This is the soft gripping surface of a robot hand's palm, just below the four fingers. It must grip tools, survive oily hands and close the view into the knuckles without stopping them.

Datum: x across from the hand's middle, z toward the fingertips. A flat printed plate backs it, from x -55 to 55 and from z 69.3 up to steps at z 80, 87.5, 89.5 and 82, one below each finger. Above the plate there is no backing, and the fingers fold into that space by 110°. Their own pads begin at z 112.5, 120, 122 and 114.5, at x -43.5, -14.5, 14.5 and 43.5. Below, the palm folds at z 69, where the next pad begins at z 68.85. There is 1 mm of depth in front of the plate. We need 100 a year, and labs will want spares.

A flat part with 1 mm of depth can come straight from sheet. I cut it by laser from 1 mm NBR, which resists oil and grips well. At 100 a year this avoids a mould, and spares come from the same file.

The outline is 112 mm wide, 1 mm past the plate on each side. Its lower edge is at z 69.15, which leaves a 0.3 mm seam to the next pad. The top rises in four steps to z 112, 119.5, 121.5 and 114, changing at x -29, 0 and 29. Each step stays 0.5 mm below its finger's pad. The steps' corners are rounded to 0.8 mm, because a sharp notch in rubber that bends so often would start a tear.

The rubber above the plate is a free lip. It bends away when the fingers fold. When they are straight it closes the view into the knuckles, but for the 0.5 mm below each pad. A single arc through z 105.5 at the left edge, 114 near the middle and 108.5 at the right would be plainer, but from left to right it would stop about 4, 7, 8 and 4 mm short of the finger pads and leave the knuckles in view. A stiffer or thicker skin would push back on the fingers there.

CAD program (build123d, mm):

```python
"""Finger pad skin. Its upper lip reaches past the plate, over the knuckles, and gives way there."""

from build123d import *

PALM_W = 112
SEAM = 0.3
CREASE_Z = 69
LIP_X = (-PALM_W / 2, -29, 0, 29, PALM_W / 2)  # ends of the lip's steps, one below each finger
LIP_Z = (112, 119.5, 121.5, 114)  # 0.5 below the fingers' pads
STEP_R = 0.8  # keeps tears from starting at a step
PAD_SKIN = 1
Y = Vector(0, 1, 0)


def finger_pad_outline():
    low = CREASE_Z + SEAM / 2
    steps = [(x, z) for left, right, z in zip(LIP_X, LIP_X[1:], LIP_Z) for x in (left, right)]
    with BuildSketch() as outline:
        with BuildLine():
            Polyline((-PALM_W / 2, low), (PALM_W / 2, low), *reversed(steps), close=True)
        make_face()
        fillet([v for v in outline.vertices() if abs(v.X) < PALM_W / 2 - 1], STEP_R)
    return outline.sketch.face()


outline = finger_pad_outline()

with BuildPart() as skin:
    extrude(Plane.XZ * outline, PAD_SKIN, dir=Y)

result = skin.part
```
